Lower side guide for cartons on a conveyor, one on each side, 60 a year.

Measure from the downstream post, positive towards the infeed:
- Posts stand at 0 and 1,290 mm. Each holds the guide by an M8 stud at right angles to it, 94 mm above the chain.
- It must guide from -190 to at least 1,450 mm.
- Cartons of corrugated board, 204 mm wide, run between the two guides with 1.5 mm to spare on each side. When they arrive they may still be 10 mm off the middle.
- A carton pushes sideways with up to 20 N. The guide may give 3 mm.
- Nothing may catch or scuff the board. Splashes of beer and juice.

Board catches on edges, and a plain round bar has none except at its ends. I use 14.3 mm bar of stainless 304, sawn and bent cold.

With 20 N in the middle of the 1,290 mm span, it bends 20 x 1,290³ / (48 x 193,000 x 2,045) = 2.3 mm, even if the studs give no stiffness.

At the infeed the last 40 mm turn outward by 15 degrees, on a radius of 60 mm. The tip then stands 10 mm outside the running line, which together with the 1.5 mm of room catches a carton 11 mm off. The bar runs from -210 to 1,520 mm.

Two M8 threads go straight through at the posts. They leave 3 mm of metal on either side, and the studs can stop just short of the carton. No bracket is needed on the running side.

The threads open 8 mm wide just where the board rubs. Left sharp, these mouths would catch and scuff it, and so would the sawn ends. I therefore round the mouths on the running side and both ends by 1 mm, and have them polished.

The model, in FreeCAD:

```python
"""Carton rod. x points towards the infeed, and x = 0 lies 560 mm from the downstream post. The board runs along y = 0, with the bar on the +y side."""

import math
import FreeCAD as App
import Part
from FreeCAD import Vector

CARTON_POSTS = (-560, 730)
CARTON_GUIDE_END = -770
CARTON_ROD_D = 14.287
ROD_TIP = 960
SPLAY = 15
SPLAY_R = 60
ROD_SPLAY = 40
EDGE_R = 1  # wherever the board could meet an edge
X = Vector(1, 0, 0)
Y = Vector(0, 1, 0)
Z = Vector(0, 0, 1)


def holes(shape, d, xs):
    """Through holes across the rod, along y."""
    drills = [Part.makeCylinder(d / 2, 2 * CARTON_ROD_D, Vector(x, -CARTON_ROD_D / 2, 0), Y) for x in xs]
    return shape.cut(drills)


y = CARTON_ROD_D / 2
angle = math.radians(SPLAY)
knee_x = ROD_TIP - ROD_SPLAY * math.cos(angle)
tangent = SPLAY_R * math.tan(angle / 2)  # from the knee to either end of the bend
bend_x = knee_x - tangent
bend_centre = Vector(bend_x, y + SPLAY_R, 0)

circle = Part.makeCircle(CARTON_ROD_D / 2, Vector(CARTON_GUIDE_END, y, 0), X)
section = Part.Face(Part.Wire(circle))
straight = section.extrude(X * (bend_x - CARTON_GUIDE_END))

bend_section = section.translated(X * (bend_x - CARTON_GUIDE_END))
bend = bend_section.revolve(bend_centre, Z, SPLAY)

splay_section = bend_section.rotated(bend_centre, Z, SPLAY)
splay = splay_section.extrude(Vector(math.cos(angle), math.sin(angle), 0) * (ROD_SPLAY - tangent))

part = straight.multiFuse([bend, splay]).removeSplitter()
part = holes(part, 8, CARTON_POSTS)

mouths = [e for e in part.Edges if e.BoundBox.YMax < CARTON_ROD_D / 4]  # on the running side only
ends = [e for f in part.Faces if isinstance(f.Surface, Part.Plane) for e in f.Edges]
part = part.makeFillet(EDGE_R, mouths + ends)  # and polished

result = part
Part.show(result)
```
